This cover closes the left cheek of a robot arm's shoulder, over live wiring, a circuit board and a battery cell that stand up to 9 mm above the cheek's rim. Positions are from the upper arm's pivot, forward and up, in mm. The flat rim, 4.5 wide, follows arcs of radius 58 about the pivot, 56.5 about (-75, -67), 50 about (-90, -72) and 45 about (-65.5, -60.5), with hollow flanks of radius 35 about (-91, 24.5) and (8, -95). Tapped M4 holes lie at (-31, 40), (31, -39), (-67, -109) and (-121, -40). The arm works indoors among people and fixtures and gets knocked, and fitters take the cover off for service. The yearly need is 1,500.

A shallow shell with four screw seats, 1,500 times a year, suits injection moulding. ABS takes knocks, and the flame-retardant grade suits the live wiring beneath.

- The shell is 14 mm high with a 2.5 mm wall, which leaves 11.5 mm inside for the 9 mm that stands there.
- Its sides lean in by 7 mm over the height. They leave the mould freely, and a passing sleeve or cable slides off. The top edge is rounded by 3.5 mm.
- At each screw the wall, 2 mm thick there, turns inward as an open notch, down to a seat 3 mm thick. The head sits below the cover's top, and the screw clamps plastic straight on to metal.
- Corners inside the shell are rounded by at least half the wall. Outside, a knock could crack the ABS at a sharp corner between a screw seat and its notch's wall, so this corner is rounded by 1.25 mm; the flat that is left, 9.5 mm across, still takes the 7 mm head.
- The gate enters at the lowest edge, which faces down in use. A small upright land there lets it be cut off cleanly.

The part in build123d (millimetres):

```python
"""Left shoulder cover, drawn as the right one and mirrored at the end.

The rim lies on z = 0; z points out of the cheek and y up. The upper arm's pivot is drawn at J2_AT, with x forward;
the mirroring puts it at (-100, 320), with x backward.
"""

import math
from collections import namedtuple
from build123d import *

def polar(radius, angle, about=(0, 0)):
    return about[0] + radius * math.cos(math.radians(angle)), about[1] + radius * math.sin(math.radians(angle))


def at_z(z, points):
    return [(p[0], p[1], z) for p in points]


J2_AT = (100, 320)
DRAFT = math.tan(math.radians(1))
CLEAR = {3: 3.4, 4: 4.5, 5: 5.5, 6: 6.6, 8: 9}
COVER_H = 14
COVER_WALL = 2.5
COVER_LEAN = 7
COVER_SEAT = 3
COVER_EDGE_R, COVER_INNER_R = 3.5, 2  # round the top of a side cover
COVER_SEAT_R = 1.25  # outside, between a screw's seat and its notch's wall
Gate = namedtuple("Gate", "x y angle width depth", defaults=(6, 1.4))  # a cover's edge gate, clear of the face that seats, and the way its runner leaves
SHOULDER_GATE = Gate(10, 198, -90)
SHOULDER_CHEEK = [(10, 248, 50), (34.5, 259.5, 45), (108, 225, -35), (*J2_AT, 58), (9, 344.5, -35), (25, 253, 56.5)]
SHOULDER_SCREWS = [(69, 360, 128), (131, 281, -52), (33, 211, -56), (-21, 280, 137)]  # x, y, the way its notch opens


def tangents(circles):
    """The outward direction, in radians, of each straight that joins circles (u, v, r) taken anticlockwise. A negative r is a hollow."""
    return [math.atan2(b[1] - a[1], b[0] - a[0]) - math.acos((a[2] - b[2]) / math.dist(a[:2], b[:2])) for a, b in zip(circles, [*circles[1:], circles[0]])]


def wrap(circles, inset=0):
    """The face inside a line drawn round the circles."""
    normals, arcs = tangents(circles), []
    for k, (u, v, r) in enumerate(circles):
        turn = (normals[k] - normals[k - 1]) % math.tau - (math.tau if r < 0 else 0)
        arcs.append([polar(r - inset, math.degrees(normals[k - 1] + turn * part), (u, v)) for part in (0, 0.5, 1)])
    return Face(Wire([edge for k, arc in enumerate(arcs) for edge in (Edge.make_line(arcs[k - 1][2], arc[0]), Edge.make_three_point_arc(*arc))]))


def tapered(circles, plane, levels, mode=Mode.ADD):
    """Lofts an outline through (offset, inset) levels."""
    loft([plane.offset(offset) * wrap(circles, inset) for offset, inset in levels], ruled=True, mode=mode)


def notch(screw, radius, reach=14):
    """The outline of a screw's notch or boss, which runs out through the wall beside it."""
    return [(*screw[:2], radius), (*polar(reach, screw[2], screw[:2]), radius + 1)]


def screw_notches(screws, radius, seat, wall):
    for screw in screws:
        start = -2 if wall else seat
        with BuildPart() as gap:
            tapered(notch(screw, radius + 0.8 * wall), Plane.XY, [(z, (seat - z) * 2 * DRAFT) for z in (start, 35)])
            if not wall:
                fillet(gap.edges().group_by(Axis.Z)[0], COVER_SEAT_R)
        add(gap.part, mode=Mode.SUBTRACT)


def pan(outline, wall):
    lean = COVER_LEAN / COVER_H
    with BuildPart() as form:
        tapered(outline, Plane.XY, [(z, z * lean + wall * math.hypot(1, lean)) for z in (-bool(wall), COVER_H - wall)])
        fillet(form.edges().group_by(Axis.Z)[-1], COVER_INNER_R if wall else COVER_EDGE_R)
    return form.part


def shoulder_cover_form(wall=0, left=False):
    with BuildPart() as form:
        add(pan(SHOULDER_CHEEK, wall))
        screw_notches(SHOULDER_SCREWS, 6, COVER_SEAT, wall)
        if left:
            mirror(about=Plane.YZ, mode=Mode.REPLACE)
    return form.part


def sharp_edges(faces):
    """The edges in which two of these faces meet at more than 10 degrees."""
    normals = {}
    for face in faces:
        for edge in face.edges():
            normals.setdefault(edge, []).append(face.normal_at(edge @ 0.5))
    return [edge for edge, pair in normals.items() if pair[0].get_angle(pair[-1]) > 10]


def shell(form, wall, screws, size, gate=None):
    with BuildPart() as room:
        add(form(wall))
        fillet(sharp_edges(face for face in room.faces() if face.center().Z > -0.9), wall / 2)  # all inside corners above the open side
    with BuildPart() as cover:
        add(form(0))
        if gate:  # a leaning wall has an upright land on which the gate is cut off
            with Locations(Pos(gate.x, gate.y) * Rot(0, 0, gate.angle)):
                Box(wall / 2, gate.width, gate.depth, align=(Align.MAX, Align.CENTER, Align.MIN))
        add(room.part, mode=Mode.SUBTRACT)
        with Locations(*at_z(0, screws)):
            Cylinder(CLEAR[size] / 2, 2 * COVER_SEAT + 1, mode=Mode.SUBTRACT)
    return cover.part


def make_right_shoulder_cover():
    return shell(shoulder_cover_form, COVER_WALL, SHOULDER_SCREWS, 4, SHOULDER_GATE)


with BuildPart() as cover:
    add(make_right_shoulder_cover())
    mirror(about=Plane.YZ, mode=Mode.REPLACE)

result = cover.part
```
